Each tail flap of a small aircraft is moved by a pushrod through a lever under the flap. Measure from the hinge line, backwards and downwards.

- The flap must reach 25° both ways, evenly.
- The servo's arm is 14 mm long and may swing 35° each way. Its shaft is 59 mm ahead and 13.5 mm below; the arm hangs down.
- At stall the servo gives 0.5 N m, which puts 36 N in the rod at mid-travel and up to 48 N at full swing, where the arm no longer stands square to it.
- The rod ends in a ball joint with an M2 screw; the ball is 5 mm wide and bolts against the lever's side.
- The flap is printed in PA12 and solid where the lever enters. Its underside is about 4.4 mm down at the hinge line and 2.6 mm down 20 mm behind it. Keep at least 5 mm behind the hinge line and 0.8 mm below it, where the hinge itself is fixed.
- Wet grass and sun; 300 a year, two on each aircraft.

The length follows from the travel. An arm of 14 mm swinging 35° moves 8.0 mm, and for 25° the lever may be at most 8.0 / sin 25° = 19 mm. I take 18.5 mm, near the limit, because a longer lever gives the servo more torque. The eye lies straight under the hinge line, which keeps the throw even.

Phenolic laminate, 2 mm thick, is stiff and can be cut on the laser. The cut edge chars and would take up some water, so it is sanded clean and, outside the flap, varnished. The eye is a 2.2 mm hole in a 7.2 mm round end.

The foot is 18 mm long and enters 1.4 to 3 mm into the flap, from 6 to 24 mm behind the hinge. Just under the flap the blade is 10.9 mm wide across its lean, with its middle 9.7 mm above the eye: 48 N × 9.7 mm = 0.47 N m gives 12 MPa. The ball's middle stands 3.5 mm off the blade's, and 48 N × 3.5 mm = 0.17 N m bends the blade sideways with up to 23 MPa more, 35 MPa in all. Between there and the eye the blade narrows, and the two come to 37 MPa at most. The laminate bears about 100 MPa, so that is safe.

The glue sets the foot's length. On both faces of a foot of 11 mm, epoxy would see about 8 MPa, and on PA12 it can't be counted on for more. The 18 mm bring it down to about 4 MPa. The flap's designer is asked for a slot to match, from 5.9 to 24.1 mm behind the hinge, which leaves 1 mm of PA12 above its rear end. The blade leans forward from foot to eye, so one flat piece does it.

The model, in FreeCAD:

```python
"""Flap horn, the lever under the flap. The origin is on the hinge line; x runs forward and y up, so distances backwards and downwards are negative. z runs through the thickness."""

import FreeCAD as App
import Part
from FreeCAD import Vector

HORN = 18.5
LEVER_T = 2
FLAP_HORN_FOOT = (-24, -6, -0.8, -4.5)
foot = FLAP_HORN_FOOT

rear, front, top, skin = foot
points = [(front, top), (rear, top), (rear, skin), (-2, -HORN - 2.8), (2.8, -HORN + 2), (front, skin)]
outline = Part.makePolygon([Vector(x, y, 0) for x, y in points + points[:1]])
lever = Part.Face(outline).extrude(Vector(0, 0, LEVER_T))

pivot = Vector(0, -HORN, 0)
# turned so that the seam of the cylinder lies inside the lever
eye = Part.makeCylinder(3.6, LEVER_T, pivot).rotated(pivot, Vector(0, 0, 1), 135)
lever = lever.fuse(eye).removeSplitter()
lever = lever.cut(Part.makeCylinder(1.1, LEVER_T, pivot))

result = lever
Part.show(result)
```
